- An upright wall between a stack of four drawers and a locked cupboard; one piece for left and right, 600 a year.
- Datum: front edge, floor top and the drawer-side face; sizes in mm.
- Slides fix to the drawer side with 4 mm fasteners, 37 and 325 back, at heights of 48, 182, 316 and 503.
- Floor slots 16.2 x 1.4 lie 20 and 412 back, centred 0.6 in from the face.
- Two bearers rest on top at a height of 574. Each has a tab 8 x 1.2 pointing down, 57.7 and 345.7 back, 12 in from the face.
- A back sheet closes the rear at 432.
- On the cupboard side, the door's edge comes to rest against the front, 11.5 in from the face. The lock's cam passes 2.2 behind the front edge and reaches to 9.5 from the face; it must hook at least 5 of metal.
- Downward load: about 1,200 N.

A flat sheet would buckle and give the door nothing to close on, so the wall is a pan, 432 x 574 mm, with 20 mm flanges turned into the cupboard. It is 1.2 mm DC01 steel, laser cut, folded, welded in and coated black.

The front flange stops the door and catches 10.5 mm of the cam, which clears its back by 1 mm. The rear flange meets the back sheet, and the top one carries the bearers.

Two tabs go down into the floor. The bottom flange ends short of them, so they stay in the plane of the wall. Slots in the top flange take the bearers' tabs.

Sixteen 4.3 mm rivet holes are cut, a mirrored set for each hand, and eight are used. The top slots are mirrored too, so one piece serves both sides.

The part in CadQuery (millimetres):

```python
"""Partition. A pan with its height along y. Its front flange stops the door and takes the lock's cam.

The origin is the middle of the drawer-side face, 216 behind the front edge and 287 over the floor; the flanges point to +z.
"""

import cadquery as cq

HEIGHT = 840
TOP_T = 40
T = 1.2  # body, fronts and door
SEAM = 0.3  # gap where two flanges of a pan meet
FLANGE = 20  # usual flange
TAB, TAB_OUT, TAB_PLAY = 16, T + 1, 0.2  # tabs in slots locate the body's pieces for welding
NARROW_TAB, NARROW_TAB_IN = 8, 12  # those that go into a flange, and from its bend to their middle
FRONT_H = 131
GAP = 3
ROW = FRONT_H + GAP
BODY_D = 470
BODY_TOP = HEIGHT - TOP_T
FRONT_Y = -BODY_D / 2 + 10  # fronts and rails stand back from the posts
RAIL_H = 50
RAIL_Z = BODY_TOP - GAP - ROW - RAIL_H  # underside of the cross rail
FLOOR_Z = RAIL_Z - GAP - 3 * ROW  # top of the floor
RAIL_D = 28  # from the fronts to the partitions; the lock's cam passes 1 behind their flange
WALL_Y = FRONT_Y + RAIL_D
CARRIER_W = 40
BEARER_W, BEARER_H = CARRIER_W + 2 * T + TAB_PLAY, 18  # its legs lap the carriers' walls
WALL_H, WALL_D = BODY_TOP - BEARER_H - FLOOR_Z, BODY_D / 2 - WALL_Y  # partitions
WALL_MID, WALL_TAB_Y = WALL_Y + WALL_D / 2, WALL_D / 2 - FLANGE  # their middle, and from there to their tabs
OUTER_HOLES = (37, 165, 325)
SLIDE_Y, SLIDE_Z = WALL_Y, 45  # its front end; its height over the drawer's lower edge
RIVET_HOLE = 4.3
CARRIER_YS = [SLIDE_Y + back for back in OUTER_HOLES[::2]]
ROW_ZS = [FLOOR_Z + GAP + k * ROW for k in range(3)] + [RAIL_Z + RAIL_H + GAP]
WALL_RIVET_ZS = [z + SLIDE_Z - FLOOR_Z - WALL_H / 2 for z in ROW_ZS]  # from the middle of a wall
WALL_RIVET_YS = [s * (WALL_D / 2 - back) for s in (-1, 1) for back in OUTER_HOLES[::2]]  # both hands, so that a wall fits either way round
UP = (True, True, False)


def channel(width, along, t, flange):
    """A channel that lies on its web and runs along y."""
    outside = cq.Workplane("XY").box(width, along, flange, centered=UP).edges("|Y and <Z").fillet(2 * t)
    inside = cq.Workplane("XY").box(width - 2 * t, along, flange, centered=UP).edges("|Y and <Z").fillet(t)
    return outside.cut(inside.translate((0, 0, t)))


def pan(length, width, t, flange):
    """A pan on z = 0 with four flanges of this height, and a relief at each corner."""
    relief = 2.5 * t
    part = cq.Workplane("XY")
    for across, along, turn in ((length, width, 0), (width, length, 90)):
        web = channel(across, along - 2 * relief, t, flange)
        flanges = channel(across, along - 2 * (t + SEAM), t, flange).cut(
            cq.Workplane("XY").box(length + width, length + width, 2 * relief)
        )
        piece = web.union(flanges).rotate((0, 0, 0), (0, 0, 1), turn)
        part = part.union(piece) if part.solids().size() else piece
    return part


wall = pan(WALL_D, WALL_H, T, FLANGE)

# the bottom flange ends short of the tabs
wall = wall.cut(
    cq.Workplane("XY")
    .pushPoints([(s * WALL_D / 2, -WALL_H / 2) for s in (-1, 1)])
    .box(2 * (FLANGE + TAB), 5 * T, FLANGE, centered=UP)
)

# tabs, into the floor
wall = wall.union(
    cq.Workplane("XY")
    .pushPoints([(s * WALL_TAB_Y, -WALL_H / 2 - TAB_OUT) for s in (-1, 1)])
    .box(TAB, FLANGE, T, centered=(True, False, False))
)

# for the bearers' tabs
wall = wall.cut(
    cq.Workplane("XY", origin=(0, 0, NARROW_TAB_IN))
    .pushPoints([(s * (y + (BEARER_W - T) / 2 - WALL_MID), WALL_H / 2) for s in (-1, 1) for y in CARRIER_YS])
    .box(T + TAB_PLAY, 2 * T, NARROW_TAB + TAB_PLAY)
)

wall = wall.cut(
    cq.Workplane("XY")
    .pushPoints([(y, z) for y in WALL_RIVET_YS for z in WALL_RIVET_ZS])
    .circle(RIVET_HOLE / 2)
    .extrude(T)
)

result = wall
```
